A 70 L/s turbomolecular pump has to hang from a spectrometer port and leave it at least 40 L/s, with a gauge reading the same vacuum of 1e-8 mbar. From the port's face as zero, its Ø62 bore seals on a 4 mm O-ring 42 to 50 mm in, and four M8 threads lie on Ø110; underneath, the pump's ISO-K 63 flange, with a Ø69.9 centring lip, is held by four claws whose M8 screws, also on Ø110, pull 6 kN each, and at the front a KF 16 elbow is held by a clamp 39 mm wide and 40.4 mm high with four M4 screws on Ø38.1. The connecting piece may be 122 mm high and 150 mm wide, takes 200 N from a hand on top, 100 N on the gauge 43.9 mm out from its seat, and baking at 80 °C; 1,200 a year.

Spigot, seal groove and bore share one axis, so the adapter is turned from 6061-T6, then milled and tapped. The Ø61.9 spigot stands 52.5 mm above the collar, with its groove from 43.9 to 49.1 mm, inside the sealing band. At the bore's own Ø62 it would have no play to enter or to grow in the bake; Ø61.9 gives it 0.1 mm, and at 80 °C in a port still at 20 °C it grows by 0.09 mm. The groove is 3.15 mm deep; its floor, at Ø55.6, lies 3.2 mm from the port's bore and squeezes the 4 mm cord by 20%. The long spigot costs pumping speed, so its bore is opened to Ø52, leaving 1.8 mm of wall behind the groove; I estimate 47 L/s at its end, to be tested. A cone widens the bore to Ø67 towards the pump. The collar is 39 mm thick, to take the gauge clamp's screws. At the collar's mid-height the clamp would overhang by 0.7 mm above and below. Above, it would strike the port's face wherever that reaches more than 63 mm from the axis, and the collar couldn't seat. So the gauge's seat lies 1.5 mm lower, 18 mm above the underside: the clamp ends 0.8 mm short of the port's face and hangs 2.2 mm below the collar, outside the claws, and its lower screws keep 4.5 mm from centre to edge. At Ø132 the collar leaves 1.5 mm outside the counterbores that sink the port's screws 12 mm. These alternate with the claws' threads, 16 mm deep. Claw and clamp threads are blind and lie outside the seals, so none can leak.

The model, in OpenSCAD:

```openscad
// Adapter. z = 0 is the collar's underside, towards the pump; the spigot points up, and the port's face lies at z = COLLAR_T.

$fn = 180;
eps = 0.01;

BORE_R = 35;
ISO_RECESS = 4.5;
KF_RECESS_R = 8.6;
KF_RECESS = 2.5;
KF_BORE_R = 8;
COLLAR_R = 66;
COLLAR_T = 39;
COLLAR_FLAT = 63;
GAUGE_Z = 18;  // below mid-height, so the gauge's clamp stays clear of the port's face
SPIGOT_R = 30.95;  // 0.1 play across the port's 62 bore
SPIGOT_TOP = 91.5;
SPIGOT_BORE_R = 26;
SPIGOT_SEAL_Z = 85.5;  // squeezed 20%, fitted with vacuum grease
SPIGOT_SEAL_R = 27.8;
SPIGOT_SEAL_W = 5.2;
BOLT_R = 55;
CLAW_ANGLE = 30;
CLAW_TAP = 16;
MOUNT_ANGLE = 60;  // ISO-F 63 bolt circle
MOUNT_HOLE = 9;
MOUNT_BORE = [19, 12];
CLAMP_BOLT_R = 19.05;
CLAMP_TAP = 11;
PITCH = [[2.5, 0.45], [3, 0.5], [4, 0.7], [5, 0.8], [8, 1.25]];

// A place at radius r whose z axis points away from the pump's axis.
module radial(angle, r, z) {
    rotate([0, 0, angle]) translate([r, 0, z]) rotate([0, 90, 0]) children();
}

module polar(r, count, start) {
    for (i = [0 : count - 1])
        rotate([0, 0, start + i * 360 / count]) translate([r, 0, 0]) children();
}

// A blind tapped hole below z = 0, drilled three pitches deeper.
module tapped(d, pitch, deep) {
    translate([0, 0, -deep]) cylinder(d = d, h = deep + eps);
    translate([0, 0, -deep - 3 * pitch]) cylinder(d = d - pitch, h = 3 * pitch + eps);
}

// A counterbored hole below z = 0.
module counterbore(r, bore_r, bore_deep, deep) {
    translate([0, 0, -deep]) cylinder(r = r, h = deep + eps);
    translate([0, 0, -bore_deep]) cylinder(r = bore_r, h = bore_deep + eps);
}

ADAPTER_OUT = [
    [SPIGOT_R - 0.5, SPIGOT_TOP], [SPIGOT_R, SPIGOT_TOP - 1],
    [SPIGOT_R, COLLAR_T], [COLLAR_R - 0.6, COLLAR_T],
    [COLLAR_R, COLLAR_T - 0.6], [COLLAR_R, 0.6], [COLLAR_R - 0.6, 0]
];
ADAPTER_IN = [
    [BORE_R, 0], [BORE_R, ISO_RECESS],
    [BORE_R - 1.5, ISO_RECESS], [BORE_R - 1.5, COLLAR_T - 10],
    [SPIGOT_BORE_R, COLLAR_T - 2.5], [SPIGOT_BORE_R, SPIGOT_TOP]
];

module spigot_groove() {
    translate([SPIGOT_SEAL_R, SPIGOT_SEAL_Z - SPIGOT_SEAL_W / 2])
        square([SPIGOT_R - SPIGOT_SEAL_R + eps, SPIGOT_SEAL_W]);
}

module adapter() {
    difference() {
        rotate_extrude() difference() {
            polygon(concat(ADAPTER_OUT, ADAPTER_IN));
            spigot_groove();
        }
        polar(BOLT_R, 4, CLAW_ANGLE)
            rotate([180, 0, 0]) tapped(8, lookup(8, PITCH), CLAW_TAP);
        polar(BOLT_R, 4, MOUNT_ANGLE)
            rotate([180, 0, 0])
                counterbore(MOUNT_HOLE / 2, MOUNT_BORE[0] / 2, MOUNT_BORE[1], COLLAR_T + eps);
        // KF 16 recess, with four clamp screws
        radial(-90, COLLAR_FLAT, GAUGE_Z) {
            translate([-COLLAR_T, -COLLAR_R / 2, 0]) cube([2 * COLLAR_T, COLLAR_R, 5]);
            counterbore(KF_BORE_R, KF_RECESS_R, KF_RECESS, COLLAR_FLAT - SPIGOT_BORE_R);
            polar(CLAMP_BOLT_R, 4, 45) tapped(4, lookup(4, PITCH), CLAMP_TAP);
        }
    }
}

adapter();
```
